Keep a toy quadcopter's propeller off walls. The craft weighs up to 143 g and drifts in at 1 m/s, so one guard may have to absorb 72 mJ before anything touches a blade. Owners replace it with a screwdriver.

Datum: the rotor's axis in the body's seam, x outward along the arm, z down in flight. The propeller is 135 mm across; its tips run between z −32 and −28, and its inner blade comes down to −23.5. Only the outward side needs cover.

The pod offers two lugs at radius 18.1 mm, ±48° from x, each with a 4.0 mm socket 1.3 deep from z 0. A 1.4 x 5 screw comes up through each, its head seated at z 2.4. At the tip a tapered slot opens at z 0: x 15.2 to 18.0, 4.8 wide, over 8 deep. Above the seam stands the pod's round cover, 15.2 mm in radius and up to z −5.2; its two screw ears, one on each side of the slot, leave 6.9 mm between them.

Stay within 105 mm of the axis and no higher than z −40. The craft may lie on its back on the guards. 400,000 a year.

The guard must bend a long way and come back, so it is polypropylene, injection moulded in one piece.

The rim has a 76.3 mm radius, but I centre it 15.5 mm outboard. That leaves 23 mm to the blade tips in the middle, and about 13 mm at the ends. It is a 2 mm band, 7 mm high in the middle and 3 mm at the ends, each closed by a 5 mm ball so that no end can poke. Its edge at z −35 lies beyond the propeller, so the craft rests on it when upside down.

Three spokes, 3 mm wide, carry it. They are 5.2 mm deep at the root, where bending is greatest, and 2.2 mm at the rim. They run nearly level under the blades and curl up late, about 11 mm clear of the tips at the closest. By my estimate a spoke reaches the blades at a push of 7 N, when the rim has moved in about 17 mm. That is 7 x 17 / 2 = 60 mJ, 12 mJ short of the need. Before the guard is made, the spokes must grow to 6.0 mm deep at the root and 2.6 mm at the rim. They are then 1.5 times as stiff and should take about 10 N over 16 mm, or 80 mJ, to be tested. The bosses rise with them to z −6.2, so the screws' pilots must run on from z −6 to −7, or a 0.2 mm skin would close them.

Two 3.8 mm bosses enter the lugs' sockets, and an 8 mm tapered tongue fills the slot, so the middle spoke needs no screw.

CAD program (CadQuery, mm):

```python
"""Guard."""

import math
import cadquery as cq

SEAM = 35  # above the floor, on which the guards rest
PILOT_D = 1.1
BOSS_D = 3.2
LUG_R = 18.1
LUG_ANGLE = 48
LUG_SOCKET = 1.3
EAR_X = 16.5
EAR_OUT = 19.2
TONGUE_X, TONGUE_W, TONGUE_T, TONGUE_TIP, TONGUE_H = 15.3, 4.6, 2.6, 1.3, 8  # of the middle spoke
RIM_X, RIM_R, RIM_ANGLE, RIM_T, RIM_H, RIM_END_H, BALL_D = 15.5, 76.3, 68, 2, 7, 3, 5
RIM_Z, RIM_EDGE, RIM_LEAN = RIM_H / 2 - SEAM, 0.8, 0.5  # a band whose round edges lean out toward the belly and in toward the floor
SPOKE_W, SPOKE_FLAT, SPOKE_ANGLE, SPOKE_CURL = 3, 14, 53.7, 3.2
SPOKE_ROOT_T, SPOKE_END_T = 5.2, 2.2  # a guard takes a push of 7 N before a spoke reaches the blades
SPOKE_Z, SPOKE_END = -SPOKE_ROOT_T / 2 - 0.1, RIM_R - RIM_T / 2


def polar(r, angle):
    return r * math.cos(math.radians(angle)), r * math.sin(math.radians(angle))


LUGS = [polar(LUG_R, side * LUG_ANGLE) for side in (1, -1)]


def block(x0, x1, y0, y1, z0, z1):
    """A box between the given faces."""
    return (
        cq.Workplane("XY", origin=((x0 + x1) / 2, (y0 + y1) / 2, z0))
        .rect(abs(x1 - x0), abs(y1 - y0))
        .extrude(z1 - z0)
    )


def post(d, z0, z1, taper=0.0):
    """A round boss or core pin, d across at z0; it narrows by taper toward z1."""
    end = d / 2 - abs(z1 - z0) * math.tan(math.radians(taper))
    return (
        cq.Workplane("XZ")
        .polyline([(0, z0), (d / 2, z0), (end, z1), (0, z1)])
        .close()
        .revolve(360, (0, 0, 0), (0, 1, 0))
    )


def tongue(height):
    """The wedge by which a guard's middle spoke plugs into the tip of its pod."""
    sections = []
    for z in (0, height):
        back, front = TONGUE_X + 0.012 * z, TONGUE_X + TONGUE_T + (TONGUE_TIP - TONGUE_T) * z / TONGUE_H
        section = cq.Sketch().rect(front - back, TONGUE_W - 0.06 * z).vertices().fillet(0.4)
        sections.append(section.moved(cq.Location(cq.Vector((back + front) / 2, 0, z))))
    return cq.Workplane("XY").placeSketch(*sections).loft()


def spoke_height(reach):
    """Height of a spoke's middle at this distance from the centre of the rim."""
    return SPOKE_Z + (RIM_Z - SPOKE_Z) * (max(reach - SPOKE_FLAT, 0) / (SPOKE_END - SPOKE_FLAT)) ** SPOKE_CURL


def spoke(start, angle, widths):
    """From start on the pod into the rim at that angle. It is deep where it runs level, and curls toward -z (up in flight) late, outside the blades."""
    start, centre = cq.Vector(*start), cq.Vector(RIM_X, 0, 0)
    way = centre + cq.Vector(*polar(RIM_R - 0.4, angle)) - start
    sections = []
    for k, width in enumerate(widths):
        share = k / (len(widths) - 1)
        flat = start + way * share
        reach = (flat - centre).Length
        slope = (spoke_height(reach + 0.01) - spoke_height(reach)) / 0.01
        depth = (SPOKE_ROOT_T + (SPOKE_END_T - SPOKE_ROOT_T) * share**2) * math.hypot(1, slope)
        plane = cq.Plane(origin=(flat.x, flat.y, spoke_height(reach)), xDir=(0, 0, 1), normal=way)
        sections.append(cq.Workplane(plane).ellipse(depth / 2, width / 2).val())
    return cq.Workplane(obj=cq.Solid.makeLoft(sections))


def rim():
    sections = []
    for k in range(-5, 6):
        angle, high = k * RIM_ANGLE / 5, RIM_H + (RIM_END_H - RIM_H) * abs(k / 5) ** 2.6
        x, y = polar(RIM_R, angle)
        plane = cq.Plane(origin=(RIM_X + x, y, RIM_Z), xDir=(0, 0, 1), normal=(*polar(1, angle + 90), 0))
        section = cq.Workplane(plane).moveTo(0, -RIM_T / 2)
        for up in (1, -1):
            inner, tip, outer = (
                (up * ((high - RIM_EDGE) / 2 + dx), up * (RIM_LEAN + dy))
                for dx, dy in (polar(RIM_EDGE / 2, turn) for turn in (-70, 0, 88))
            )
            section = section.lineTo(*inner).threePointArc(tip, outer).lineTo(0, up * RIM_T / 2)
        sections.append(section.close().val())
    return cq.Workplane(obj=cq.Solid.makeLoft(sections))


def make_guard():
    balls = (
        cq.Workplane("XY", origin=(RIM_X, 0, RIM_Z))
        .pushPoints([polar(RIM_R, side * RIM_ANGLE) for side in (1, -1)])
        .sphere(BALL_D / 2)
    )
    guard = rim().union(balls)
    guard = guard.union(spoke((EAR_X + 0.5, 0), 0, (3.2, 4, 3.3, *[SPOKE_W] * 10)))
    for lug, side in zip(LUGS, (1, -1)):
        guard = guard.union(spoke(lug, side * SPOKE_ANGLE, [SPOKE_W] * 13))
    for side in (1, -1):  # a heel behind each boss bears on the lug
        heel = block(TONGUE_X + 0.1, LUG_R, -1, 1, 0, SPOKE_Z)
        guard = guard.union(heel.rotate((0, 0, 0), (0, 0, 1), side * LUG_ANGLE))
    boss = post(BOSS_D + 0.6, SPOKE_Z, LUG_SOCKET, 0.6).faces(">Z").edges().chamfer(0.3)
    foot = post(BOSS_D + 0.6, SPOKE_Z, 2 * SPOKE_Z, 0.6)
    for x, y in LUGS:
        guard = guard.union(boss.translate((x, y, 0))).union(foot.translate((x, y, 0)))
    guard = guard.union(block(TONGUE_X, EAR_OUT, -TONGUE_W / 2 - 0.1, TONGUE_W / 2 + 0.1, 2 * SPOKE_Z, 0))
    guard = guard.union(tongue(TONGUE_H))
    for x, y in LUGS:
        guard = guard.cut(post(PILOT_D, -6, 2).translate((x, y, 0)))
    return guard


result = make_guard()
```
